This rod links a forearm cuff to the slider of a gripper, so that bending the wrist closes the fingers and lifting the hand opens them.

Requirements, measured from the cuff pivot along the rod:
- Cuff pivot at 0: a fork with a 6.5 mm gap, 10 mm deep from the pivot. The rod swings 18° in it.
- Slider pivot at 80 mm: a tongue 7.7 mm thick, whose shoulders start 9 mm beyond the pivot and whose end lies 8 mm short of it. Swing about 3°.
- Both bolts have a plain shank of 9 × 17 mm. The nut locks on the shoulder; both joints must run free.
- The rod ends the opening stroke by landing on a flat face, square to the slider's axis and 8 mm beyond the slider pivot. The slider runs through a hole in that face, 14.6 mm wide at its mouth. The rod then slopes 2.2° to that axis, its cuff end farther from the arm.
- Pull 172 N; push 161 N against the stop.
- Indoor use; 20 a year.

One end has to fit inside a fork and the other round a tongue, so the rod is a flat bar with an eye and a fork. It is printed in PLA on its edge. The strands then run from eye to eye and the fork's gap stands upright.

The eye is 6 mm thick, with 0.25 mm of play on each side in the cuff, and 16 mm high round a 9.3 mm hole. That leaves 40 mm²: 172 / 40 = 4.3 MPa. The bar is 14 mm high.

The fork is 17 mm wide, exactly the length of the shank, so a tight nut leaves the joint loose. Its gap is 8.5 mm, and rounded shoulders lead its width into the bar.

The fork's nose is flat, 8 mm from the pivot, and cut at the rod's slope in the open position. It therefore lands flat, not on a corner, and still clears the tongue's shoulders. That holds only one way up: turned over, the nose meets the face 4.4° askew. The rod is otherwise the same both ways up, so a groove 1 mm deep runs across the edge of the bar that faces away from the arm (+z in the program). Under it the bar keeps 6 × 13 = 78 mm², nearly twice the eye's 40 mm².

The part in CadQuery (millimetres):

```python
"""Push rod. Origin at the cuff pivot, in the eye; the fork lies toward -x, and its nose lands flat on the stop face. z points away from the arm."""

import math
import cadquery as cq

HORN_PIVOT = (3, 62)  # the cuff pivot (x, z), from the wrist's axis
ROD_LENGTH = 80
SLIDER_HEIGHT = 59
OPEN_BEND = -2.8  # degrees of wrist bend at which the fork's nose lands on the stop face
PIVOT_HOLE = 9.3
LEAD_IN = 0.5
EYE_R, TONGUE = 10, 6
FREE_FORK, FREE_GAP = 17, 0.5  # as wide as the bolt's shank is long: the nut locks on the shoulder and the tongue runs free
TAIL_TONGUE = 8
ROD_HEIGHT, ROD_EYE_R, ROD_SLOT_DEPTH, ROD_EDGE = 14, 8, 9, 0.6
ROD_NOSE_R = 3.5  # corners of the fork's flat nose, which is the opening stop
ROD_SHOULDER, ROD_BLEND_R = (13.5, 18), 5  # radii about the fork's hole
ROD_BLENDS = [(-6.5, 12), (-61, 20)]  # x and radius, from the eye and from the fork to the bar
MARK_X, MARK_R, MARK_DEPTH = -34, 1.5, 1  # groove across the edge that faces away from the arm


def belted(plane, circles):
    """An outline of arcs (u, v, radius) and their tangents, anticlockwise; a negative radius is hollow."""
    tangents = []
    for (u0, v0, r0), (u1, v1, r1) in zip(circles, circles[1:] + circles[:1]):
        heading = math.atan2(v1 - v0, u1 - u0) + math.asin((r0 - r1) / math.hypot(u1 - u0, v1 - v0))
        u, v = math.sin(heading), -math.cos(heading)
        tangents.append(((u0 + u * r0, v0 + v * r0), (u1 + u * r1, v1 + v * r1)))
    outline = cq.Workplane(plane).moveTo(*tangents[0][0])
    for (_, b), (c, _) in zip(tangents, tangents[1:] + tangents[:1]):
        outline = outline.lineTo(*b).tangentArcPoint(c, relative=False)
    return outline.close()


def both_sides(half):
    """Corners of a symmetric outline from those of its upper half."""
    return half + [(u, -v) for u, v in reversed(half)]


def pivot_hole(width, x=0):
    """A hole along y, with a lead-in at each mouth."""
    r, side = PIVOT_HOLE / 2, width / 2
    half = [(0, side + 0.2), (r + LEAD_IN + 0.2, side + 0.2), (r, side - LEAD_IN)]
    return cq.Workplane("XY", origin=(x, 0, 0)).polyline(both_sides(half)).close().revolve(360, (0, 0), (0, 1))


fork, corner = -ROD_LENGTH, ROD_EYE_R - ROD_NOSE_R
wide, narrow = ROD_SHOULDER
slot = TAIL_TONGUE + FREE_GAP
bend = math.radians(OPEN_BEND)
horn_height = HORN_PIVOT[1] * math.cos(bend) - HORN_PIVOT[0] * math.sin(bend)
lean = (horn_height - SLIDER_HEIGHT) / ROD_LENGTH

# side outline
above = [*[(x, ROD_HEIGHT / 2 + radius, -radius) for x, radius in ROD_BLENDS], (fork + ROD_SLOT_DEPTH, 0, ROD_EYE_R)]
below = [(x, -z, radius) for x, z, radius in reversed(above)]
nose = [(fork - corner + z * lean, z, ROD_NOSE_R) for z in (corner, -corner)]
rod = belted("XZ", [(0, 0, ROD_EYE_R), *above, *nose, *below]).extrude(FREE_FORK, both=True)

# width, turned about the fork's hole
plan = both_sides([(0, FREE_FORK / 2), (wide, FREE_FORK / 2), (narrow, TONGUE / 2), (ROD_LENGTH + EYE_R, TONGUE / 2)])
profile = cq.Sketch().polygon([*plan, plan[0]]).vertices("not(<X or >X)").fillet(ROD_BLEND_R)
flanks = cq.Workplane("back", origin=(fork, 0, 0)).placeSketch(profile).revolve(360, (0, 0), (0, 1))
rod = rod.intersect(flanks)

# the edges that the side outline leaves on the flanks
rod = rod.faces().filter(lambda f: abs(f.normalAt().y) < 1e-3).edges("not |Y").fillet(ROD_EDGE)

# the fork's slot runs out toward -x
rod = rod.cut(
    cq.Workplane("XY", origin=(fork + ROD_SLOT_DEPTH - 1.5 * EYE_R, 0, 0)).box(3 * EYE_R, slot, 3 * EYE_R)
)
# the edges round the noses of the fork's cheeks
rod = rod.edges("%CIRCLE").filter(lambda e: abs(abs(e.Center().y) - slot / 2) < 1e-3).chamfer(LEAD_IN)

rod = rod.cut(pivot_hole(TONGUE)).cut(pivot_hole(FREE_FORK, fork))

# the groove shows which way up the nose lands flat
rod = rod.cut(
    cq.Workplane("XZ", origin=(MARK_X, 0, ROD_HEIGHT / 2 + MARK_R - MARK_DEPTH))
    .circle(MARK_R)
    .extrude(TONGUE, both=True)
)

result = rod
```
